Front control housing for a bench instrument, 1,000 a year. Depths run from the case's rear plane, heights from the chassis floor.

The 1 mm sheet cover, 226 wide and 85 high, ends at depth 230. M4 studs rise at ±60, depth 242; the floor ends at 275. Stay within depth 360.

The panel falls 16° from a crease at depth 248. Places from the crease's middle (across, down):
- displays: 50.3 × 19 (−57, 34); 30.2 × 10 (−68, 51); 25 × 19 (43, 34)
- mains switch: cutout 11.6 × 30 (−3.5, 63)
- keys, 13 mm domes in a film bonded over the panel: 74 down, at −75.5, −57, −38.5, 25, 43.5, 62
- 3 mm lamps: −87.5 and 24.5, at 26 and 32 down
- M3 board screws: −88, −22, 66 at 18 down; −66, −26, 17, 53 at 64 down

The board lies 8 mm under the panel's face. Fingers press with 6 N. Drips of alcohol or acetonitrile are wiped off at once.

A mains switch sits in this housing, so it is moulded in flame-retardant ABS V0. Acetonitrile attacks ABS; that is acceptable only because drips are wiped off at once.

The shell is open at the back and draws off its core forward. Its sides close in by 2°; the strip behind the crease and the floor have 1° of draft. Openings in the sloping panel would lock it on that core, so they are milled afterwards. This also allows the 1.3 mm web between the two left displays, which would be hard to fill in the mould.

- Walls are 3 mm. The board screws' countersinks are 1.7 mm deep, so the heads lie under the film with 1.3 mm left beneath them.
- Display openings are 0.6 mm larger all round than the modules.
- Key openings of 16 mm leave the film free to bend round its 13 mm domes, with 2.5 mm webs between.
- A lip reaches under the cover's top edge and closes the seam there; down the sides the 0.3 mm gap stays open.
- Two level skids under the drafted floor bear on the chassis at the studs.

The model, in build123d:

```python
"""Console."""

import math
from functools import cache
from build123d import *

WIDTH, LENGTH, HEIGHT, COVER_L = 226, 355, 85, 230
COVER_T = 1
CHASSIS_L = 275
CONSOLE_STUDS, SKID_W = [(x, -242) for x in (-60, 60)], 12
CLEAR = {3: 3.4, 4: 4.5}
SEAM, WALL, EDGE_R, DRAFT, LIP = 0.3, 3, 2.5, 1, 3
CONSOLE_BACK = -COVER_L - SEAM
CREASE_Y, SLOPE, CREASE_R = -248, 16, 25
SIDE_TAPER, CORNER_R, NOSE_R = 2, 58, 320
NOSE_Z, STEP_Y, STEP_R = 21, -288, 8
RIM_W, RIM_H, RIM_SLOPE = 4.5, 1.4, 17.5
PANEL = Pos(0, CREASE_Y, HEIGHT - 0.2) * Rot(SLOPE, 0, 0)
KEY_PITCH = 18.5
KEY_HOLE = 16
KEYS = [(x + k * KEY_PITCH, -74) for x in (-75.5, 25) for k in range(3)]
LAMPS = [(x, y) for x in (-87.5, 24.5) for y in (-26, -32)]
DISPLAYS = {"actual": ((-57, -34), (50.3, 19), (49.5, 16), 4),  # place, module, window, digits
            "set": ((-68, -51), (30.2, 10), (29, 9), 4),
            "timer": ((43, -34), (25, 19), (24.5, 16), 2)}
DISPLAY_PLAY, CUTTER_R, RELIEF_D = 0.6, 1.1, 2
ROCKER_AT = (-3.5, -63)
ROCKER_HOLE = (11.6, 30)
ROCKER_RELIEFS = [(ROCKER_AT[0] + i * (ROCKER_HOLE[0] - 1) / 2, ROCKER_AT[1] + j * (ROCKER_HOLE[1] - 1) / 2) for i in (-1, 1) for j in (-1, 1)]
SCREW_SINK = 6.8
BOARD_SCREWS = [(-88, -18), (-22, -18), (66, -18), (-66, -64), (-26, -64), (17, -64), (53, -64)]
BELOW = (Align.CENTER, Align.CENTER, Align.MAX)
CUT = Mode.SUBTRACT


def tan(degrees):
    return math.tan(math.radians(degrees))


def nosed(width, back, front, corner_r, nose_r):
    """The console's plan: sides that close in a little, round corners and a bowed nose."""
    side = width / 2 - (back - front) * tan(SIDE_TAPER)
    bow = nose_r - math.sqrt(nose_r**2 - side**2)
    side += bow * tan(SIDE_TAPER)
    with BuildSketch() as plan:
        with BuildLine():
            Polyline((-side, front + bow), (-width / 2, back), (width / 2, back), (side, front + bow))
            ThreePointArc((side, front + bow), (0, front), (-side, front + bow))
        make_face()
        fillet(plan.vertices().group_by(Axis.Y)[0], corner_r)
    return plan.sketch


def console_deck(inset, rise=0, slope=SLOPE):
    """The sloping upper body, `inset` inside the skin; a room runs out at the back."""
    back, front, crease = CONSOLE_BACK + 2 * inset, inset - LENGTH, CREASE_Y + inset * tan(SLOPE / 2)
    top, under = PANEL.position.Z + rise - inset, NOSE_Z + inset
    with BuildPart() as deck:
        with BuildSketch(Plane.YZ) as side:
            Polygon((back, under - (back - STEP_Y) * tan(DRAFT)), (back, top + (back - crease) * tan(DRAFT)), (crease, top),
                    (front - 1, top - (crease - front + 1) * tan(slope)), (front - 1, under + (STEP_Y - front + 1) * tan(DRAFT)), align=None)
            fillet(side.vertices().filter_by_position(Axis.X, crease - 1, crease + 1), CREASE_R - inset)
        extrude(amount=WIDTH, both=True)
        with BuildSketch():
            add(nosed(WIDTH - 2 * inset * (1 - 2 * tan(SIDE_TAPER)), back, front, CORNER_R - inset, NOSE_R - inset))
        extrude(amount=2 * HEIGHT, mode=Mode.INTERSECT)
        if not inset:
            fillet([e for e in deck.edges() if e.center().Y < back - 0.1 and abs((e % 0.5).Z) < 0.9
                    and abs((e @ 0).X + (e @ 1).X) + (e.geom_type != GeomType.LINE) > 0.5], EDGE_R)
    return deck.part


def console_plinth(inset):
    back, front = CONSOLE_BACK + 2 * inset, STEP_Y + inset
    half = WIDTH / 2 - inset * (1 - 2 * tan(SIDE_TAPER))
    narrow = half - (back - front) * tan(SIDE_TAPER)
    with BuildPart() as plinth:
        with BuildSketch() as plan:
            Polygon((-half, back), (-narrow, front), (narrow, front), (half, back), align=None)
            fillet(plan.vertices().group_by(Axis.Y)[0], STEP_R - inset)
        extrude(amount=2 * NOSE_Z)
        split(bisect_by=Plane(Pos(0, CONSOLE_BACK, inset) * Rot(-DRAFT, 0, 0)))
        if not inset:
            fillet(plinth.faces().sort_by(Axis.Z)[0].edges().sort_by(Axis.Y)[:-1], EDGE_R - 0.5)
    return plinth.part


@cache
def console_skin():
    with BuildPart() as rims:
        add(console_deck(0, RIM_H, RIM_SLOPE))
        with BuildSketch():
            with Locations((0, CONSOLE_BACK + 1)):
                Trapezoid(WIDTH - 2 * RIM_W + 3, 140, 90 - DRAFT, align=(Align.CENTER, Align.MAX))
        extrude(amount=2 * HEIGHT, mode=CUT)
    with BuildPart() as skin:
        add([console_deck(0), console_plinth(0)])
        add(rims.part)
    return skin.part


@cache
def console_moulding():
    with BuildPart() as shell:
        add(console_skin())
        with Locations((0, CONSOLE_BACK, HEIGHT - COVER_T - 0.1)):
            Box(WIDTH - 20, 2 * LIP, WALL, align=BELOW)  # the lip under the cover
        with BuildSketch(), Locations(*[(x, (CONSOLE_BACK - CHASSIS_L) / 2) for x, _ in CONSOLE_STUDS]):
            Trapezoid(SKID_W, CHASSIS_L + CONSOLE_BACK, 90 - DRAFT, rotation=180)
        extrude(amount=WALL)  # level skids under the drafted floor
        add([console_deck(WALL), console_plinth(WALL)], mode=CUT)
    return shell.part


PANEL_WINDOWS = [(at, (w + 2 * DISPLAY_PLAY, h + 2 * DISPLAY_PLAY)) for at, (w, h), _, _ in DISPLAYS.values()] + [(ROCKER_AT, ROCKER_HOLE)]

with BuildPart() as console:
    add(console_moulding())
    with BuildSketch(Plane(PANEL)):
        for at, size in PANEL_WINDOWS:
            with Locations(at):
                RectangleRounded(*size, CUTTER_R)
        with Locations(*KEYS):
            Circle(KEY_HOLE / 2)
        with Locations(*LAMPS):
            Circle(CLEAR[3] / 2)
        with Locations(*ROCKER_RELIEFS):
            Circle(RELIEF_D / 2)
    extrude(amount=WALL + 1, both=True, mode=CUT)
    with Locations(PANEL), Locations(*BOARD_SCREWS):
        CounterSinkHole(CLEAR[3] / 2, SCREW_SINK / 2, WALL + 1, 90)
    with Locations(*CONSOLE_STUDS):
        Hole(CLEAR[4] / 2, WALL + 1)

result = console.part
```
